This is the soft tread on the small rollers of a robot's omni wheel; 40,000 are needed a year.
- Wheel: 60 mm across, with two rows of five rollers staggered by 36 degrees. It should roll without bumps.
- Roller axis: 23.5 mm from the wheel's axle, square to it.
- Hard core, fixed inside the tread: 18.8 mm long, 4 mm across at its ends and 5.6 mm at its middle.
- Notch in the wheel: side walls 19.3 mm apart; floor 16.2 mm from the axle at the roller's middle and 17.7 mm at its ends.
- Load: 6.6 N on one roller, and up to 2.7 N of drive along its axis.
- The tread may not rub on the notch. It runs on smooth indoor floors and needs grip.

To roll round, the flank has to be part of the wheel's own circle. The tread is therefore a barrel, 13 mm across at its middle, with a 30 mm arc along its length.

At 18 mm long with 0.8 mm edge rounds, each roller touches the floor over about 33 of the 36 degrees before the other row takes over. The wheel dips by only about 0.01 mm in between. The length also leaves 0.4 mm of core standing out at each end, so the core meets the notch's walls and the rubber never does.

I choose TPE of 80 Shore A for grip, injection-moulded straight over the core. The hollow inside follows the core's thick waist, which stops the tread from sliding off either way. That leaves 3.7 mm of rubber at the middle and about 2.5 mm at the end faces.

CAD program (FreeCAD, mm):

```python
"""Omni roller. The tread, moulded over its core."""

import math
import FreeCAD as App
import Part
from FreeCAD import Vector

WHEEL_D = 60
ROLLER_D = 13
ROLLER_L = 18
CORE_END_D, CORE_WAIST_D = 4, 5.6  # the hard core in each roller; its waist keys the tread
CORE_NOSE = 0.4
CORE_L = ROLLER_L + 2 * CORE_NOSE
ROLLER_EDGE = 0.8
ROLLER_R = (WHEEL_D - ROLLER_D) / 2


def core_outside():
    """A spindle, thickest at its waist."""
    section = Part.makePolygon([
        Vector(0, 0, -CORE_L / 2),
        Vector(CORE_END_D / 2, 0, -CORE_L / 2),
        Vector(CORE_WAIST_D / 2, 0, 0),
        Vector(CORE_END_D / 2, 0, CORE_L / 2),
        Vector(0, 0, CORE_L / 2),
        Vector(0, 0, -CORE_L / 2),
    ])
    return Part.Face(section).revolve(Vector(0, 0, 0), Vector(0, 0, 1), 360)


def roller_outside():
    """A barrel whose flank is an arc of the wheel's circle."""
    # centre of the edge rounding, tangent to the end face and to the flank
    edge_z = ROLLER_L / 2 - ROLLER_EDGE
    angle = math.asin(edge_z / (WHEEL_D / 2 - ROLLER_EDGE))
    edge_x = (WHEEL_D / 2 - ROLLER_EDGE) * math.cos(angle) - ROLLER_R

    # where the rounding meets the flank, and its middle point
    flank_x = edge_x + ROLLER_EDGE * math.cos(angle)
    flank_z = edge_z + ROLLER_EDGE * math.sin(angle)
    middle = (angle + math.pi / 2) / 2
    mid_x = edge_x + ROLLER_EDGE * math.cos(middle)
    mid_z = edge_z + ROLLER_EDGE * math.sin(middle)

    bottom = Vector(0, 0, -ROLLER_L / 2)
    top = Vector(0, 0, ROLLER_L / 2)
    bottom_edge = Vector(edge_x, 0, -ROLLER_L / 2)
    top_edge = Vector(edge_x, 0, ROLLER_L / 2)
    bottom_flank = Vector(flank_x, 0, -flank_z)
    top_flank = Vector(flank_x, 0, flank_z)

    section = Part.Wire([
        Part.LineSegment(bottom, bottom_edge).toShape(),
        Part.Arc(bottom_edge, Vector(mid_x, 0, -mid_z), bottom_flank).toShape(),
        Part.Arc(bottom_flank, Vector(ROLLER_D / 2, 0, 0), top_flank).toShape(),
        Part.Arc(top_flank, Vector(mid_x, 0, mid_z), top_edge).toShape(),
        Part.LineSegment(top_edge, top).toShape(),
        Part.LineSegment(top, bottom).toShape(),
    ])
    return Part.Face(section).revolve(Vector(0, 0, 0), Vector(0, 0, 1), 360)


barrel, spindle = roller_outside(), core_outside()

result = barrel.cut(spindle)
Part.show(result)
```
